This block turns a robot's arm about its shoulder. From the shoulder axis, y runs along it and z up the arm.

- Drive side: the reducer's output face is at y = 50, with a 60 mm pilot standing 7 mm proud and twelve M10 threads on 96 mm. Its fixed snout, 159 mm across, starts at y = 51. A 5 mm steel ring goes under the screw heads.
- Other side: a bearing trunnion bolts on at y = -58, with a 140 mm spigot 3 mm long and eight M5 screws on 154 mm.
- Top: the arm's foot sits at z = 112, on eight M10 screws at x = ±41 and y = -44, -15, 14 and 43.

A 10 mm wire trunk enters along the axis through the trunnion and must turn up into the arm. The support below is hollowed to an 86 mm radius. Its cheek on the drive side starts at y = 58, and the arm swings 100° either way from upright. Peak torque is 2,390 N m. Outdoors, five a year.

The hub is a short drum with a neck on top, milled from one block of 7075-T6 so that no joint lies between drum and neck.

The drum has an 84 mm radius and clears the support by 2 mm. I bore it to 140 mm from the trunnion's side, which centres the trunnion and lets a key reach the reducer's screws. The bore stops at a 9 mm web. Twelve M10 screws clamp that web to the output, and each passes on 2,390 / 0.048 / 12 = 4.1 kN by friction. A 60 mm hole in the web takes the pilot. Outside the web a shallow recess clears the fixed snout.

The neck widens to 128 mm at the top for the foot's screws. A 32 mm hole leads the wires up through it. They have to be drawn round a right angle, so a large window in the front lets a hand in.

Rain comes in by this window. The sill is at z = -58 and the bore reaches down to z = -70, so in a closed drum 12 mm of water would stand round the steel ring when the arm is upright, and more when it leans back. Three 8 mm drain holes therefore go through the drum's wall at y = 0: one at the bottom, one at the back, opposite the window, and one halfway between. Without the third, 70 × (1 - cos 45°) = 20.5 mm would stand when the arm leans back by 45°; with it, 70 × (1 - cos 22.5°) = 5.3 mm is the most, until the arm moves on. The holes empty into the support's hollow, which holds water itself, up to its rims at z = -67, and that keeps 3 mm in the drum until the support is drained too. I ask the support's designer for an 8 mm drain hole, from the bottom of its hollow out through its front.

CAD program (CadQuery, mm):

```python
"""Arm hub."""

import cadquery as cq

PITCH = {5: 0.8, 10: 1.5}
LEAD_IN = 0.5

HUB_PILOT_R = 30
HUB_Y, ARM_HUB_R, HUB_BORE_R, HUB_FLOOR, HUB_TOP = (-58, 56), 84, 70, 41, 112
HUB_NECK = [(52, 40), (52, 92), (64, HUB_TOP), (-64, HUB_TOP), (-52, 92), (-52, 40)]
REDUCER_Y, REDUCER_RECESS_R = 50, 80.5
DRAIN_D, DRAIN_TURNS = 8, (180, 225, 270)  # turned from the top: at the drum's bottom, halfway and at its back
ARM_FOOT_POINTS = [(x, y) for y in (-44, -15, 14, 43) for x in (41, -41)]


def tapped(places, d, reach):
    """Blind tapped holes with room for the tap, for screws that reach that deep."""
    r, pitch = d / 2, PITCH[d]
    core = r - pitch / 2
    end = -reach - 2 * pitch
    tool = (
        cq.Workplane("XZ")
        .polyline([(0, 0), (r, 0), (r, end), (core, end), (core, end - 2 * pitch), (0, end - 2 * pitch - 0.36 * core)])
        .close()
        .revolve(360, (0, 0, 0), (0, 1, 0))
        .val()
    )
    return places.eachpoint(lambda loc: tool.moved(loc), useLocalCoordinates=True)


# Drum and neck, with the cutter's radius in the hollow corners
width = HUB_Y[1] - HUB_Y[0]
back = cq.Workplane("XZ", origin=(0, HUB_Y[1], 0))
hub = (
    back.circle(ARM_HUB_R).extrude(width)
    .union(back.polyline(HUB_NECK).close().extrude(width))
    .edges("|Y")
    .edges(cq.selectors.BoxSelector((-53, -60, 60), (53, 60, 95)))
    .fillet(14)
)

# Bore, pilot and the reducer's recess, with lead-ins at the mouths
bore = (
    cq.Workplane("XY")
    .polyline([
        (0, HUB_Y[0]),
        (HUB_BORE_R + LEAD_IN, HUB_Y[0]),
        (HUB_BORE_R, HUB_Y[0] + LEAD_IN),
        (HUB_BORE_R, HUB_FLOOR),
        (HUB_PILOT_R, HUB_FLOOR),
        (HUB_PILOT_R, REDUCER_Y - LEAD_IN),
        (HUB_PILOT_R + LEAD_IN, REDUCER_Y),
        (REDUCER_RECESS_R, REDUCER_Y),
        (REDUCER_RECESS_R, HUB_Y[1]),
        (0, HUB_Y[1]),
    ])
    .close()
    .revolve(360, (0, 0, 0), (0, 1, 0))
)
hub = hub.cut(bore)

# Window in the side
window = (
    cq.Workplane("XY")
    .box(ARM_HUB_R - 20, HUB_FLOOR + 44, 78 + 58, centered=False)
    .translate((20, -44, -58))
    .edges("|X")
    .fillet(13)
)
hub = hub.cut(window)

# Passage up through the neck
hub = hub.cut(cq.Workplane("XY", origin=(0, 0, 60)).circle(16).extrude(HUB_TOP - 60))

# Rain that comes in by the window drains through the drum's wall
drain = (
    cq.Workplane("XY", origin=(0, 0, HUB_BORE_R - 1))
    .circle(DRAIN_D / 2)
    .extrude(ARM_HUB_R - HUB_BORE_R + 2)
)
for turn in DRAIN_TURNS:
    hub = hub.cut(drain.rotate((0, 0, 0), (0, 1, 0), turn))

# Clearance holes for the reducer's output screws
hub = hub.cut(
    cq.Workplane("XZ", origin=(0, REDUCER_Y, 0))
    .polarArray(48, 15, 360, 12)
    .circle(11 / 2)
    .extrude(14)
)

# Tapped holes for the shoulder trunnion and the arm's foot
hub = hub.cut(tapped(cq.Workplane("XZ", origin=(0, HUB_Y[0], 0)).polarArray(77, 22.5, 360, 8), 5, 16 - 8))
hub = hub.cut(tapped(cq.Workplane("XY", origin=(0, 0, HUB_TOP)).pushPoints(ARM_FOOT_POINTS), 10, 35 - 16))

result = hub
```
